In a fuse switch, this conductor takes 125 A from the uppermost of three phase bars to a fuse contact, at least 8 mm clear of the middle bar. Heights run down from the upper bar's centre line, depths forward from the bars' faces: the bars are 12 mm high, at 0, 60 and 120 mm; the contact's 14 x 18 mm foot sits at depth 34 mm, from 92.5 to 110.5 mm, with M4 screws at 97.2 and 106.4 mm; an M3 screw at 115 mm holds the conductor to a plastic deck; and the same pole's outgoing copper fills depths 31 to 34 mm down to 29 mm. A clamp with cheeks 18.9 mm apart, from 18.5 mm above to 9 mm below the line, presses it on the bar with 2,000 N through a 17 mm washer, in a dry channel 28 mm wide, whose ribs guide the conductor and stand 20.4 mm apart; yearly need 4,000.

Two contact faces 34 mm apart in depth, with another phase's bar between them, call for a Z. It is punched from 20 x 3 mm copper bar, bent twice at a 3 mm inside radius, and tinned. The full section carries 125 / 60 = 2.1 A/mm². Beside a 4.3 mm screw hole 47 mm² remain, or 2.7 A/mm².

The riser's middle lies 38 mm below the upper bar's centre. That leaves 14.5 mm to the middle bar and 7.5 mm to the outgoing copper above. From there the strap runs 31 mm in front of the other bars.

At full width the foot would not pass between the clamp's cheeks, so it is necked to 17.6 mm, from just below the clamp to its upper end. It reaches 10 mm above the bar's centre line, which supports the whole 17 mm washer.

The M3 hole is tapped in the copper, so the deck's screw needs no nut behind the strap.

The model, in OpenSCAD:

```openscad
// Feed strap L1. Y runs up from the middle bar's centre line, 60 mm below the upper bar's; Z runs forward from the bars' faces.

$fn = 96;

eps = 0.01;

BAR_PITCH = 60;
BAR_CLAMP_TIP = -9;
STRAP_W = 20;
STRAP_T = 3;
STRAP_NECK = 17.6;
STRAP_Z = 31;
STRAP_TOP = STRAP_Z + STRAP_T;
FEED_STRAP_RUN = [22, -61];  // riser and far end
STRAP_SCREW_Y = -55;
STRAP_THREAD = 3;
STRAP_TOE = 10;
JAW_EDGE = 32.5;
JAW_HOLE = 4.3;
JAW_SCREW_Y = 9.3;
JAW_SCREW_PITCH = 9.2;

bar = BAR_PITCH;
riser = FEED_STRAP_RUN[0];
end = FEED_STRAP_RUN[1];
low = STRAP_T / 2;
high = STRAP_Z + STRAP_T / 2;
shoulder = bar + BAR_CLAMP_TIP - 1.2;
toe = bar + STRAP_TOE;
neck_r = 1;
tip_r = STRAP_T / 2;

// Places at even steps about 0.
function row(count, pitch) = [for (k = [0 : count - 1]) (k - (count - 1) / 2) * pitch];

function arc(centre, r, from, to, steps = 24) =
    [for (k = [0 : steps])
        let (a = from + (to - from) * k / steps)
        centre + r * [cos(a), sin(a)]];

// One side of the bent strip, at a distance d below its middle line; r is the middle line's bend radius.
function strip_side(d, r) = concat(
    [[toe + eps, low - d]],
    arc([riser + r, low + r], r + d, 270, 180),
    arc([riser - r, high - r], r - d, 0, 90),
    [[end - eps, high - d]]
);

// Section of a strip of thickness t, bent with inside radius r along a middle line.
module bent_section(t, r) {
    below = strip_side(t / 2, r + t / 2);
    above = strip_side(-t / 2, r + t / 2);
    polygon(concat(below, [for (k = [len(above) - 1 : -1 : 0]) above[k]]));
}

// Extrudes a section in Y and Z to both sides along X.
module across(half) {
    rotate([90, 0, 90])
        linear_extrude(2 * half, center = true)
            children();
}

// Flat strip from the shoulder to a tip with rounded corners.
module tongue(width, tip) {
    inward = tip < shoulder ? 1 : -1;
    hull() {
        for (s = [-1, 1])
            translate([s * (width / 2 - tip_r), tip + inward * tip_r])
                circle(tip_r);
        translate([-width / 2, shoulder - 1])
            square([width, 1]);
    }
}

module outline() {
    offset(r = -neck_r) offset(delta = neck_r) {
        tongue(STRAP_W, end);
        tongue(STRAP_NECK, toe);
    }
}

module hole(d, y) {
    translate([0, y, STRAP_Z - eps])
        cylinder(d = d, h = STRAP_T + 2 * eps);
}

difference() {
    intersection() {
        across(STRAP_W / 2 + eps)
            bent_section(STRAP_T, STRAP_T);
        translate([0, 0, -eps])
            linear_extrude(STRAP_TOP + 2 * eps)
                outline();
    }

    // The two screws of the jaw that runs down from its edge.
    for (y = row(2, JAW_SCREW_PITCH))
        hole(JAW_HOLE, -(JAW_EDGE + JAW_SCREW_Y + y));
    hole(STRAP_THREAD, STRAP_SCREW_Y);
}
```
